A stored tool hangs by its flange from the rim of a storage wheel. This part reaches out from under the rim and carries it.

Positions are from the holder's axis, x outward; the wheel's centre is at x = -315.

- Holder: flange 63.55 mm across, resting on this part; neck below it 50 mm at most, entering from +x.
- Fixing: flat against the rim's underside, by two M6 screws at x = -56, y = ±23, with 18 mm washers. The rim ends at x = -40. Further in, the wheel's underside steps down at x = -75.
- Load: 80 N of tool weight and 60 N of clamping force, with sag at the axis of 0.5 mm at most. As a holder passes the latch at x = 17, the latch pushes down with 165 N.
- Holders arrive up to 0.8 mm low and slide in over it.
- Neighbouring pockets lie at 15° on both sides.
- Coolant mist and chips, with an oil film. Yearly need: 3,600. No blanking die can be paid for.

Sag sets the thickness. With 140 N taken at the holder's axis, 47 mm beyond the washers, a 3 mm plate 68 mm wide gives 0.15 mm; the slimmer prongs and the root bring my estimate to 0.35 mm. At 2 mm the first figure alone would be 0.52 mm.

Stress is modest, at most about 160 MPa as a holder passes the latch. I still choose hardened and tempered spring steel: flanges slide on it, and a knock from a badly set changer should not leave it bent. It is laser cut, as there is no die, then tumbled and blackened.

The U is 51 mm wide, 1 mm over the largest neck, and flares by 1 mm a side at the mouth. That leaves the flange a ledge of about 6 mm and the prongs 13 mm of width.

The tips are bent 20° down in a form tool and take in a holder up to 1.6 mm low. Their 15 mm radius is five thicknesses, so the hard strip does not crack.

The part in OpenSCAD (millimetres):

```openscad
// Support fork, drawn upside down: +z points down in the machine.
// The face at z = 0 lies against the rim and carries the flange.

$fn = 192;

POCKETS = 24;
PITCH = 360 / POCKETS;
POCKET_R = 315;  // to the holder's axis
NECK_D = 50;
ROOT = -65;
SLIT = 1;  // between neighbours
SCREW_X = -56;
SCREW_Y = 23;
SCREW_HOLE = 6.2;
CORNER = 1.5;
SUPPORT_T = 3;
SUPPORT_TIP = 9.5;  // without the length of the tips' bend
SUPPORT_TIP_Y = 39.5;
TIP_CORNER = 0.5;
NECK_R = (NECK_D + 1) / 2;
MOUTH_FLARE = 1;
// the tips turn away from the flange and lead a low holder in
TIP_X = 8;
TIP_ANGLE = 20;
TIP_R = 15;
SCREW_SPOTS = [[SCREW_X, -SCREW_Y], [SCREW_X, SCREW_Y]];
eps = 0.01;

// Half the width that a pocket has at x.
function side(x) = (POCKET_R + x) * tan(PITCH / 2) - SLIT / 2;

// Half the widths of the plate and of its mouth at x.
function plate_y(x) =
    side(ROOT) + (x - ROOT) * (SUPPORT_TIP_Y - side(ROOT)) / (SUPPORT_TIP - ROOT);
function mouth_y(x) = NECK_R + MOUTH_FLARE * x / SUPPORT_TIP;

function arc(r, from, to, steps = 10) =
    [for (i = [0 : steps]) let (a = from + (to - from) * i / steps) r * [sin(a), -cos(a)]];

// A symmetric strip from x0 to x1, with half widths y0 and y1.
module taper(x0, y0, x1, y1) {
    polygon([[x0, -y0], [x1, -y1], [x1, y1], [x0, y0]]);
}

// Its U takes the holder's neck, and its face carries the flange.
module support_outline() {
    beyond = 2 * SUPPORT_TIP;
    difference() {
        offset(r = TIP_CORNER) offset(delta = -TIP_CORNER)
            difference() {
                offset(r = CORNER) offset(delta = -CORNER)
                    taper(ROOT, side(ROOT), beyond, plate_y(beyond));
                circle(NECK_R);
                taper(0, NECK_R, beyond, mouth_y(beyond));
                translate([SUPPORT_TIP, -SUPPORT_TIP_Y - 5])
                    square([beyond, 2 * SUPPORT_TIP_Y + 10]);
            }
        for (spot = SCREW_SPOTS)
            translate(spot) circle(d = SCREW_HOLE);
    }
}

// The part of the flat plate between x0 and x1.
module plate(x0, x1) {
    linear_extrude(SUPPORT_T)
        intersection() {
            support_outline();
            translate([x0, -SUPPORT_TIP_Y - 5])
                square([x1 - x0, 2 * SUPPORT_TIP_Y + 10]);
        }
}

// The curved length of both tips, around the hinge.
module bend() {
    outer_r = TIP_R + SUPPORT_T;
    inner_y = mouth_y(TIP_X);
    outer_y = plate_y(TIP_X);
    lap = eps * [cos(TIP_ANGLE), sin(TIP_ANGLE)];
    for (y = [outer_y, -inner_y])
        translate([0, y, 0]) rotate([90, 0, 0])
            linear_extrude(outer_y - inner_y)
                polygon(concat(
                    [[-eps, -outer_r]],
                    arc(outer_r, 0, TIP_ANGLE),
                    [outer_r * [sin(TIP_ANGLE), -cos(TIP_ANGLE)] + lap,
                     TIP_R * [sin(TIP_ANGLE), -cos(TIP_ANGLE)] + lap],
                    arc(TIP_R, TIP_ANGLE, 0),
                    [[-eps, -TIP_R]]
                ));
}

module support_fork() {
    hinge = [TIP_X, 0, SUPPORT_T + TIP_R];
    plate(ROOT - 1, TIP_X);
    translate(hinge) {
        bend();
        rotate([0, -TIP_ANGLE, 0]) translate(-hinge)
            plate(TIP_X, SUPPORT_TIP + 1);
    }
}

support_fork();
```
